Camera brackets bolt to this piece at the tip of a robot arm. Its outer face must follow ISO 9409-1-50-4-M6: 63 mm spigot, 31.5 mm recess, four M6 on a 50 mm circle (first at 45°) and a 6 mm pin hole at 0° on that circle.

Behind it is the wrist's end, 80 mm across. Take its front face as z = 0. That face is a ring with a 58 mm bore and a 74.8 mm outside, broken by eight 10 mm gaps (first at 0°). It has eight M2.5 threads, 7 mm deep, on a 69 mm circle (first at 22.5°), and a 2.5 mm pin standing 4 mm proud at 30°, 33.25 mm from the axis. An acrylic ring round it, 80 mm outside, ends 0.15 mm below z = 0 and must carry no load. Inside the bore a cable plug reaches z = 6.2, within 21 mm of the axis. Keep the camera face within 25 mm of z = 0. The wrist can put 28 N m across the joint. One per robot, 300 a year, in full view.

Nearly every feature is round, so I turn it from 6061-T6 bar in two chuckings and drill it on the mill.

The camera face stands at z = 22. Underneath, a recess 54 mm across and 7 mm deep clears the plug by 0.8 mm. The M6 holes, 9 mm of thread plus run-out, stop 4.4 mm short of that recess. A lip 57.95 mm across centres the piece in the 58 mm bore. The flat outside the lip seats on the wrist's ring, so the acrylic stays unloaded. The pin clocks the bolt pattern.

Eight M2.5 screws sit in counterbores 6 mm deep, so their heads stay below the 80 mm shoulder; the counterbores clear the 63 mm spigot by 0.5 mm. Under 28 N m the most loaded screw takes about 4 × 28/(8 × 0.069) = 203 N, little for an M2.5.

CAD program (OpenSCAD, mm):

```openscad
// Tool flange.

$fn = 96;
eps = 0.01;

// a bolt circle: [diameter, holes, first angle, metric size]
PITCH = 1;        // M6
CLEAR = 2.9;      // M2.5
COUNTERBORE = 5;  // M2.5
PLAY = 0.05;
SLIDE = 0.02;
LEAD = 0.5;  // lead-in chamfer
FLANGE_OUT = 100;

SMALL_D = 80;
SMALL_OUT = 54;
TOOL_L = FLANGE_OUT - SMALL_OUT;
LIGHT_Z = 19;
LIGHT_H = 5;
LIGHT_BORE = 75;
TOOL_SCREWS = [69, 8, 22.5, 2.5];
TOOL_SINK = 6;

// ISO 9409-1-50-4-M6
ISO_D = 63;
ISO_H = 6;
ISO_RECESS = 31.5;
ISO_HOLES = [50, 4, 45, 6];
ISO_DEEP = 9;
ISO_PIN = 6;
ISO_PIN_DEEP = 7;

TOOL_BORE = 58;
TOOL_ROOM = 7;

// clocks the tool flange on its body
TOOL_PIN = 2.5;
TOOL_PIN_L = 8;
TOOL_PIN_ANGLE = 30;
TOOL_PIN_DEEP = TOOL_PIN_L / 2 + 0.5;
TOOL_PIN_R = (LIGHT_BORE + TOOL_BORE) / 4;

FLANGE_H = TOOL_L - LIGHT_Z - LIGHT_H;
step = FLANGE_H - ISO_H;

// The places of a bolt circle at a height.
module round_about(ring, z = 0) {
    for (k = [0 : ring[1] - 1])
        rotate([0, 0, ring[2] + 360 * k / ring[1]])
            translate([ring[0] / 2, 0, z])
                children();
}

// A hole that goes down from z = 0.
module drilled(d, depth) {
    translate([0, 0, -depth])
        cylinder(d = d, h = depth + eps);
}

// A blind thread, with the tap drill's run-out under it.
module tapped(size, pitch, depth) {
    drilled(size, depth);
    drilled(size - pitch, depth + 1.6 * pitch);
}

module lead_in(d) {
    translate([0, 0, -LEAD])
        cylinder(r1 = d / 2, r2 = d / 2 + LEAD + eps, h = LEAD + eps);
}

module tool_flange_section() {
    pilot = (TOOL_BORE - PLAY) / 2;
    pilot_c = 0.3;
    rim_c = 0.8;
    polygon([
        [0, TOOL_ROOM],
        [pilot - 2, TOOL_ROOM],
        [pilot - 2, -1.5],
        [pilot - pilot_c, -1.5],
        [pilot, -1.5 + pilot_c],
        [pilot, 0],
        [SMALL_D / 2, 0],
        [SMALL_D / 2, step - rim_c],
        [SMALL_D / 2 - rim_c, step],
        [ISO_D / 2, step],
        [ISO_D / 2, FLANGE_H - LEAD],
        [ISO_D / 2 - LEAD, FLANGE_H],
        [ISO_RECESS / 2 + LEAD, FLANGE_H],
        [ISO_RECESS / 2, FLANGE_H - LEAD],
        [ISO_RECESS / 2, step],
        [0, step]
    ]);
}

difference() {
    rotate_extrude($fn = 192)
        tool_flange_section();

    round_about(ISO_HOLES, FLANGE_H) {
        tapped(ISO_HOLES[3], PITCH, ISO_DEEP);
        lead_in(ISO_PIN);
    }

    translate([ISO_HOLES[0] / 2, 0, FLANGE_H]) {
        drilled(ISO_PIN, ISO_PIN_DEEP);
        lead_in(ISO_PIN);
    }

    rotate([0, 0, TOOL_PIN_ANGLE])
        translate([TOOL_PIN_R, 0, 0])
            rotate([180, 0, 0])
                drilled(TOOL_PIN + SLIDE, TOOL_PIN_DEEP);

    round_about(TOOL_SCREWS, step) {
        drilled(CLEAR, step + eps);
        drilled(COUNTERBORE, TOOL_SINK);
    }
}
```
